Two nuts hold an aluminium tool plate to the rods of an air cylinder. A tool lies across the front, so nothing may project.
- Datum: the plate's front face. The pocket is 16 mm in diameter to 3 mm deep, then 9.5 mm to 6.3 mm deep. The step between them is the bearing face.
- The M6 stud ends level with the front face and has 6.5 mm of thread.
- Clamp about 2.8 kN at 4 N m.
- It is tightened from the front with a face spanner that has 2.5 mm pins.
- Dealers remove it during service. Indoor machines, some damp.
- 4,000 a year.

The pocket allows a 3 mm head, and three turns of M6 is little thread for a joint that gets undone in service. I add a 9 mm hub that reaches into the smaller pocket and makes the thread 6 mm long, with the front still flush.

The head is 15 mm wide. After the slots and the 9.5 mm hole it bears on about 71 mm², so 2.8 kN presses the aluminium with roughly 40 MPa.

An M6 hexagon, 10 mm across flats, would leave only about 16 mm² of bearing around the 9.5 mm hole. So the head is round, and four slots, 2.8 mm wide and 2.2 mm deep, take the spanner's pins. They end outside the hub, so they don't weaken it.

It is turned from free-cutting steel, with thread and bearing face in one chucking so that the nut pulls square. Then it is slotted, and zinc plated against damp.

The model, in build123d:

```python
"""Slotted nut. A flat head that bears on the tool plate, and a hub that gives the thread its length."""

from build123d import *

SINK_D = {4: 5.3, 5: 5.6, 6: 7, 8: 8.6}  # countersink at a thread's mouth
EDGE = 0.3  # broken edges and lead-ins
NUT_M, NUT_D = 6, 15
NUT_T, NUT_HEAD_T, NUT_HUB_D = 6, 3, 9
NUT_SLOTS, NUT_SLOT_W, NUT_SLOT_DEPTH = 4, 2.8, 2.2  # for a face spanner with 2.5 mm pins
NUT_SLOT_R = 0.8  # the cutter rounds the slots' corners


def half_section(*corners):
    """A face to revolve about z, from (diameter, z) corners."""
    with BuildSketch(Plane.XZ) as half:
        with BuildLine():
            Polyline(*[(d / 2, z) for d, z in corners], close=True)
        make_face()
    return half.sketch


sink = (SINK_D[NUT_M] - NUT_M) / 2
with BuildPart() as nut:
    revolve(half_section(
        (SINK_D[NUT_M], 0), (NUT_D - 2 * EDGE, 0), (NUT_D, EDGE), (NUT_D, NUT_HEAD_T - EDGE), (NUT_D - 2 * EDGE, NUT_HEAD_T),
        (NUT_HUB_D, NUT_HEAD_T), (NUT_HUB_D, NUT_T - EDGE), (NUT_HUB_D - 2 * EDGE, NUT_T),
        (SINK_D[NUT_M], NUT_T), (NUT_M, NUT_T - sink), (NUT_M, sink)), Axis.Z)
    with BuildSketch():
        with PolarLocations(NUT_D / 2, NUT_SLOTS):
            RectangleRounded(2 * NUT_SLOT_DEPTH, NUT_SLOT_W, NUT_SLOT_R)
    extrude(amount=NUT_HEAD_T, mode=Mode.SUBTRACT)

result = nut.part
```
